Your part carries one side of a robot's upper arm at the shoulder, and lets the cables pass along the axis. A reducer on the other side locates the arm, so this side must not fix it endways.

Depths run inward from the outer seat of the fixed cheek:

- Cheek: 12 thick, bore Ø84 H7, six M5 on Ø94.
- Turning arm: begins at 14. It holds a shaft seal 65 × 80 × 8 at 14 to 22, and a ball bearing 60 × 78 × 10 at 24 to 34.
- Outside, an end-stop block begins 53 from the axis.

The cable bundle is about 20 thick, and fans out and bends just beyond both ends. Arm and payload weigh some 360 N. In a crash the end stop can put up to 29 kN on the bearing once; the bearing is then renewed, but your part must stay usable. Make 400 a year.

It is a stepped hollow shaft with a flange, so I turn it from thick C45 tube and blacken it. Steel gives the seal's lip a fine surface to run on, harder than aluminium would.

The Ø104 flange, 6 thick, clears the stop block by 1 mm. A Ø84 pilot centres it through the whole 12 mm cheek. Then come the Ø65 seal seat, with a cone that leads the lip on, and the bearing seat.

The bearing seat is 0.02 under 60, so the inner ring slides. The shoulder stops at 22.5, 1.5 mm short of the bearing, and the reducer alone sets the arm's place.

The bore is 48, with both mouths bevelled for the cables. That leaves 6 mm of wall under the bearing. A crash load of 29 kN acts 17 mm beyond the pilot: 493 N m over a section modulus of 18,900 mm³ is 26 N/mm², far below yield.

The model, in FreeCAD:

```python
"""Journal 2."""

import FreeCAD as App
import Part
from FreeCAD import Vector

Z = Vector(0, 0, 1)
LEAD = 0.5
CLEAR = 5.5
flange, thick, bolts, pilot, seal, bearing, bore = 104, 6, (94, 6), 84, (65, 80, 8), (60, 78, 10), 48
side, gap, seat = 58, 60, 72
BEARING_FIT = 0.02
BEARING_FLOAT = 1.5


def turned(profile):
    """A solid of revolution about z through (diameter, z)."""
    points = [Vector(d / 2, 0, z) for d, z in profile]
    face = Part.Face(Part.makePolygon(points + points[:1]))
    return face.revolve(Vector(0, 0, 0), Z, 360)


def bearing_floor():
    """Depth of the bearing's far side below the outside of the turning arm."""
    return seal[2] + LEAD + BEARING_FLOAT + bearing[2]


SLIP = 0.03  # a pilot is this much under its bore


def journal_steps():
    """Depths below the flange: end of the pilot, end of the cone that leads the seal's lip on, far side of the bearing."""
    return seat - gap, seat - side + seal[2] + LEAD, seat - side + bearing_floor()


def journal_profile():
    """The bearing floats on it: the gear's crossed rollers locate the link."""
    pilot_end, shoulder, bearing_end = journal_steps()
    d, ds, db, end = pilot - SLIP, seal[0], bearing[0] - BEARING_FIT, bearing_end + 2
    return [(bore + 4, thick), (flange, thick), (flange, 0), (d, 0),
            (d, LEAD - pilot_end), (d - 2 * LEAD, -pilot_end), (ds, -pilot_end), (ds, 2 - shoulder),
            (ds - 1.5, -shoulder),
            (db, -shoulder), (db, 1.5 - end), (db - 1.5, -end), (bore + 2, -end), (bore, 1 - end), (bore, thick - 2)]


profile = journal_profile()
piece = turned(profile)

# flange screws
circle, count = bolts
hole = Part.makeCylinder(CLEAR / 2, thick + 1.5, Vector(circle / 2, 0, -1))
cuts = [hole.rotated(Vector(0, 0, 0), Z, 180 / count + 360 * k / count) for k in range(count)]

result = piece.cut(cuts)
Part.show(result)
```
